We need the fixed top of a small writing desk, 100 a year. A lid 572 wide, 229 deep and 18 thick lies flush in its front half and folds back onto its rear half.

Datum: middle of the width (x), hinge line (y, rear positive). The case below is 890 × 432, centred, with a moulding 7.5 proud at the front and ends. Its partitions leave 554 clear in the middle. Two hinges at x = ±200 have pins 0.4 above the top face, leaves 32 long, 16 wide and 1.5 thick, and 3 × 20 screws 10 either side of centre, 9 below the pin. The closed leaves lie 2 apart.

Rails hold it from below, with 4 mm screws in 7 mm holes at x = ±321 and ±405, y = ±162, reaching 13 in. Only the front rails, y = −216 to −92, may be glued. It carries 500 N. Rooms are heated; allow 2% moisture change.

The lid decides the shape: a U with an opening 575 wide, which leaves 1.5 mm at each end of the lid. I make it from edge-glued mahogany, 18 thick to lie level with the lid, with the grain along the desk so that those end gaps don't change.

At 914 × 460 it overhangs the case by 12 at the ends and 14 at front and rear, and so covers the moulding. The rear part is 229 deep and takes the folded lid. With 500 N at mid-span it sees 500 × 554/4 over 229 × 18²/6 = 5.6 MPa, which is little for mahogany.

It is routed, so the inside corners keep a 2 mm radius. The hinge seats are cut 1.5 deep into the edge, 36 long for a 32 leaf, and run right through, so the same cutter makes them. Screw pilots go 14 deep, 4 short of the show face. From the glued rails to the rear screws the wood moves 254 × 0.0024 × 2 = 1.2 mm, within their 1.5 of room. Outer edges are rounded to 3.

CAD program (OpenSCAD, mm):

```openscad
// Top.

$fn = 96;

WIDTH = 914;
DEPTH = 460;
TOP_T = 18;
EDGE_R = 3;
LID_W = 572;
SEAM = 1.5;
CORNER_R = 2;  // inside corners keep the cutter's radius
HINGE_L = 32;
LEAF_T = 1.5;
KNUCKLE_R = 2.5;
LEAF_HOLES = [[-10, 9], [10, 9]];
LID_HINGES = [-200, 200];
SEAT_L = HINGE_L + 2 * CORNER_R;
HINGE_GAP = 2 * (KNUCKLE_R - LEAF_T);
PROUD = 0.4;  // the pins lie this far outside the lid's faces, so that nothing binds when it is folded
CASE_X = 445;
CASE_Y = 216;
PLY = 18;
BAY_X = 277;
PARTITION_T = 22;
END_X = CASE_X - PLY;
WELL_W = END_X - BAY_X - PARTITION_T;
WELL_X = END_X - WELL_W / 2;
RAIL_D = 124;
GUIDE_Y = CASE_Y - RAIL_D;
RAIL_SCREWS = [[-42, -70], [42, -70]];
TOP_SCREWS = [for (end = [-1, 1], s = [-1, 1], p = RAIL_SCREWS) [s * WELL_X + p[0], end * (GUIDE_Y - p[1])]];
PILOT_3 = 2.1;
PILOT_4 = 2.8;
LID_LEAF = [for (x = LID_HINGES, p = LEAF_HOLES) [x + p[0], p[1]]];
eps = 0.01;

// a ball with vertices on its poles and equator, so that it reaches its full radius
module ball(r) {
    rotate_extrude()
        intersection() {
            circle(r);
            translate([0, -r]) square([r, 2 * r]);
        }
}

module rounded_rect(size, r) {
    offset(r) offset(delta = -r) square(size, center = true);
}

module slab() {
    hull()
        for (x = [-1, 1], y = [-1, 1], z = [EDGE_R, TOP_T - EDGE_R])
            translate([x * (WIDTH / 2 - EDGE_R), y * (DEPTH / 2 - EDGE_R), z])
                ball(EDGE_R);
}

module lid_opening() {
    translate([0, HINGE_GAP / 2 - DEPTH / 2, -eps])
        linear_extrude(TOP_T + 2 * eps)
            rounded_rect([LID_W + 2 * SEAM, DEPTH], CORNER_R);
}

module hinge_seats() {
    for (x = LID_HINGES)
        translate([x, 0, -eps])
            linear_extrude(TOP_T + 2 * eps)
                rounded_rect([SEAT_L, 2 * KNUCKLE_R], CORNER_R);
}

module top_fixings() {
    for (p = TOP_SCREWS)
        translate([p[0], p[1], -eps])
            cylinder(h = 14 + eps, d = PILOT_4);
}

// the pilots run back into the top
module top_pilots() {
    for (p = LID_LEAF)
        translate([p[0], KNUCKLE_R - eps, TOP_T + PROUD - p[1]])
            rotate([-90, 0, 0])
                cylinder(h = 20 + eps, d = PILOT_3);
}

difference() {
    slab();
    lid_opening();
    hinge_seats();
    top_fixings();
    top_pilots();
}
```
